In each 6 kV bushing of a transformer, a conductor leads from the oil up through the porcelain to an outdoor terminal. Heights are from the cover's top, + upward.

- Porcelain and cap: 14 mm bore from +180 to +237. The porcelain's lower end is at −105, and the coldest oil stands at −86.
- Terminal: M12. A washer and nut sit on the cap at +237, a second pair above, each pair 13.3 mm high; leave 25 mm for the line's lug.
- The first nut pulls with 5 kN against a collar of 12.1 mm bore, silver-brazed round the conductor below +178.
- A rubber ring seals on the conductor from +209 to +216.
- A 5 mm cross pin at +157 stops it turning.
- Lower end: an M6 ring lug, washers and nut, 8.3 mm high together, pressed with 1.3 kN. They must lie in oil, below the porcelain.
- Current: 3.85 A.
- 4,500 a year.

The M12 terminal sets the diameter here, not the current: 3.85 A in a 12 mm rod is only 0.03 A/mm². Brass conducts well enough for that, cuts clean threads and does not rust. I saw the rod from drawn C360 bar, turn its ends and drill it for the pin. It is tinned only after the collar is brazed on: tin melts at 232 °C, and would run under the torch and spoil the brazed joint.

The rod keeps its full 12 mm through the 14 mm bores. The upper thread runs from +233 to the tip at +295. Below it the surface stays plain, so the rubber ring seals on smooth metal and not on a thread. Two washers and nuts end at about +264, which leaves 31 mm for the line's lug. The nut's 5 kN give 5,000/84 = 60 MPa in the M12 thread.

At −117 the rod steps down to an M6 stud 11 mm long. The lug bears on this shoulder, 12 mm below the porcelain and 31 mm under the coldest oil. The groove where the thread runs out is 4.5 mm thick and sees 1,300/15.9 = 82 MPa.

The part in OpenSCAD (millimetres):

```openscad
// HV rod.

$fn = 96;

HV_TIP = 295;
HV_ROD_END = -117;
HV_PIN_Z = 157;
HV_END_M = 6;
HV_END_PITCH = 1;
HV_END_L = 11;
STEM_D = 12;
STEM_PITCH = 1.75;
STEM_PIN_D = 5;
eps = 0.01;

// Radius and width of the groove in which an outside thread runs out.
function relief(d, pitch) = [d / 2 - 0.75 * pitch, 2 * pitch];

// The chamfer that starts an outside thread below its root.
function lead_in(pitch) = round(7 * pitch) / 10;

// A thread that hangs from a shoulder on z = 0 and is rooted eps deep in it.
module threaded_shank(d, pitch, length) {
    root = relief(d, pitch)[0];
    width = relief(d, pitch)[1];
    lead = lead_in(pitch);
    rotate_extrude()
        polygon([
            [0, -length],
            [d / 2 - lead, -length],
            [d / 2, lead - length],
            [d / 2, -width],
            [root, -width],
            [root, eps],
            [0, eps]
        ]);
}

module stem(foot, tip, pin_z) {
    r = STEM_D / 2;
    lead = lead_in(STEM_PITCH);
    difference() {
        rotate_extrude()
            polygon([
                [0, foot],
                [r - lead, foot],
                [r, foot + lead],
                [r, tip - lead],
                [r - lead, tip],
                [0, tip]
            ]);
        translate([0, 0, pin_z])
            rotate([0, 90, 0])
                cylinder(d = STEM_PIN_D, h = STEM_D + 2, center = true);
    }
}

union() {
    stem(HV_ROD_END, HV_TIP, HV_PIN_Z);
    translate([0, 0, HV_ROD_END])
        threaded_shank(HV_END_M, HV_END_PITCH, HV_END_L);  // stud for the lead's ring lug
}
```
